A robot joint needs a removable cover over its drive electronics, proof against dust and splashes and against knocks from people. Heights are from the point where the joint axis crosses the side port. The housing, 116 mm across, ends in a rim that slopes 22.5°, rising toward the port, and lies 38 mm up on the axis; a foam gasket 3 mm thick on it should be squeezed by a third. Four posts with M3 threads stand at 49 mm radius: at 45° either side of the port their tops are 62.6 mm up, at 135° either side 52.6 mm. Button-head screws M3 x 8 go into them, with an O-ring under the head that seals the screw's hole. Wires arch to 64 mm near the axis. We make 18,000 a year.

At 18,000 a year a mould pays, and PC-ABS takes knocks without denting. The wall is 2.2 mm throughout the dome, and the sides lean 3° so that the piece leaves the mould.

The crown's outside is 69 mm up on the axis, which leaves nearly 3 mm above the wires. It rises at 10° toward the port, where the posts are taller.

Four pockets sink to floors 2.4 mm thick, which sit on the posts. The posts, not the screws' torque, therefore set the gap at the rim: the ledge stops 2 mm above it and presses the foam from 3 to 2 mm. A skirt reaches 1 mm below the rim, so that splashes do not hit the foam directly. Its inside leans 0.6° for the mould, and the rim slopes, so its play is 0.25 mm at the port, 0.5 mm at the sides and 0.75 mm opposite the port. A bead round the edge stiffens it.

The model, in FreeCAD:

```python
"""Large cap."""

from math import cos, radians, sqrt, tan
import FreeCAD as App
import Part
from FreeCAD import Vector

CLEARANCE = {2: 2.4, 3: 3.4, 4: 4.5, 6: 6.6, 8: 9}
CAP_WALL, CAP_TAPER, CAP_EDGE, CAP_FLOOR, CAP_RECESS = 2.2, 3, 11, 2.4, 6.6
BEAD, SKIRT, SKIRT_PLAY = 2, 1, 0.5
GASKET_GAP = 2
PLATE_T, BOARD_T = 2, 1.6
Z = Vector(0, 0, 1)


def stacked(s):
    """Works a joint's levels out from its sizes. The origin is where joint axis (z, toward the cap) and side port (x) cross."""
    s.plate_top = s.plate_z + PLATE_T
    s.board_z = s.plate_top + s.standoff
    s.board_top = s.board_z + BOARD_T
    return s


@stacked
class LARGE:
    r = 58
    rim, slope, crown, tilt, dome, bead_h = 38, 22.5, 69, 10, 600, 5
    post_r, posts = 49, {45: 25, 135: 15, 225: 15, 315: 25}  # cap screws: angle, length of the top standoff
    plate_z = 23
    standoff = 11


def lean(angle, height):
    return tan(radians(angle)) * height


def sheared(solid, angle):
    """The solid raised toward +x by that slope; its walls stay upright."""
    return solid.transformGeometry(App.Matrix(1, 0, 0, 0, 0, 1, 0, 0, lean(angle, 1), 0, 1, 0, 0, 0, 0, 1))


def rim_plane(s, lift=0):
    """The sloping plane on which housing and cap meet."""
    return App.Placement(Vector(0, 0, s.rim + lift), App.Rotation(Vector(0, 1, 0), -s.slope))


def above_rim(s, lift=0):
    """A block that fills the space above the rim plane."""
    block = Part.makeBox(400, 400, 200, Vector(-200, -200, 0))
    return block.transformed(rim_plane(s, lift).toMatrix())


def skirt(radius, middle):
    """A drafted drum, 70 high, with that radius at its middle."""
    return Part.makeCone(radius + lean(0.6, 35), radius - lean(0.6, 35), 70, Vector(0, 0, middle - 35))


def cap_dome(s, grow=0, drop=0):
    """The cap's tapered wall and tilted crown, wider by grow and lower by drop."""
    low, crown = s.rim - lean(s.slope, s.r) - 8, s.crown - drop
    wide = s.r + 1 + grow
    top = wide - lean(CAP_TAPER, crown - low)
    edge = CAP_EDGE + min(grow, 0)

    # the rounded edge touches the wall and the crown's arc
    centre, foot = Vector(0, 0, crown - s.dome), Vector(wide, 0, low)
    up = (Vector(top, 0, centre.z + sqrt(s.dome ** 2 - top ** 2)) - foot).normalize()
    out = Vector(up.z, 0, -up.x)
    inset = (foot - centre).dot(out) - edge
    middle = centre + out * inset + up * sqrt((s.dome - edge) ** 2 - inset ** 2)
    radial = (middle - centre).normalize()

    # the profile stands at the first screw, so that the seam runs through its seat
    turn = App.Rotation(Z, 45)
    p = [turn.multVec(v) for v in (
        Vector(0, 0, crown),
        centre + (Z + radial).normalize() * s.dome,
        centre + radial * s.dome,
        middle + (radial + out).normalize() * edge,
        middle + out * edge,
        foot,
        Vector(0, 0, low),
    )]
    half = Part.Face(Part.Wire([
        Part.Arc(p[0], p[1], p[2]).toShape(),
        Part.Arc(p[2], p[3], p[4]).toShape(),
        Part.LineSegment(p[4], p[5]).toShape(),
        Part.LineSegment(p[5], p[6]).toShape(),
        Part.LineSegment(p[6], p[0]).toShape(),
    ]))
    return sheared(half.revolve(Vector(0, 0, 0), Z, 360), s.tilt)


def cap_seats(s):
    """Where the cap's screws bear."""
    return [
        App.Placement(Vector(0, 0, 0), App.Rotation(Z, angle))
        * App.Placement(Vector(s.post_r, 0, s.board_top + length + CAP_FLOOR), App.Rotation())
        for angle, length in s.posts.items()
    ]


def recess(width, z=0):
    """A drafted slot, round about the screw and open through the cap's wall."""
    low, high = width / 2, width / 2 + lean(2, 15)
    end = Part.makeCone(low, high, 15, Vector(0, 0, 0), Z, 180)
    end.rotate(Vector(0, 0, 0), Z, 90)
    profile = Part.makePolygon([
        Vector(0, -low, 0), Vector(0, low, 0), Vector(0, high, 15), Vector(0, -high, 15), Vector(0, -low, 0),
    ])
    slot = end.fuse(Part.Face(profile).extrude(Vector(10, 0, 0))).removeSplitter()
    return slot.translated(Vector(0, 0, z))


def cap_outside(s):
    body = skirt(s.r + BEAD, s.rim - SKIRT).cut(above_rim(s, s.bead_h - SKIRT))
    flats = [f for f in body.Faces if isinstance(f.Surface, Part.Plane)]
    body = body.makeFillet(1.2, max(flats, key=lambda f: f.CenterOfMass.z).Edges)
    body = body.fuse(cap_dome(s))
    body = body.common(above_rim(s, -SKIRT))
    for seat in cap_seats(s):
        body = body.cut(recess(CAP_RECESS).transformed(seat.toMatrix()))
    return body


def cap_inside(s):
    """The room under the cap, with the rebate for the gasket and the screw holes."""
    room = skirt(s.r + SKIRT_PLAY, s.rim).cut(above_rim(s, GASKET_GAP / cos(radians(s.slope))))
    room = room.fuse(cap_dome(s, -CAP_WALL, CAP_WALL))
    for seat in cap_seats(s):
        room = room.cut(recess(CAP_RECESS + 3, -CAP_FLOOR).transformed(seat.toMatrix()))
        hole = Part.makeCone(CLEARANCE[3] / 2 + 0.05, CLEARANCE[3] / 2, CAP_FLOOR, Vector(0, 0, -CAP_FLOOR))
        room = room.fuse(hole.transformed(seat.toMatrix()))
    return room


s = LARGE

result = cap_outside(s).cut(cap_inside(s))
Part.show(result)
```
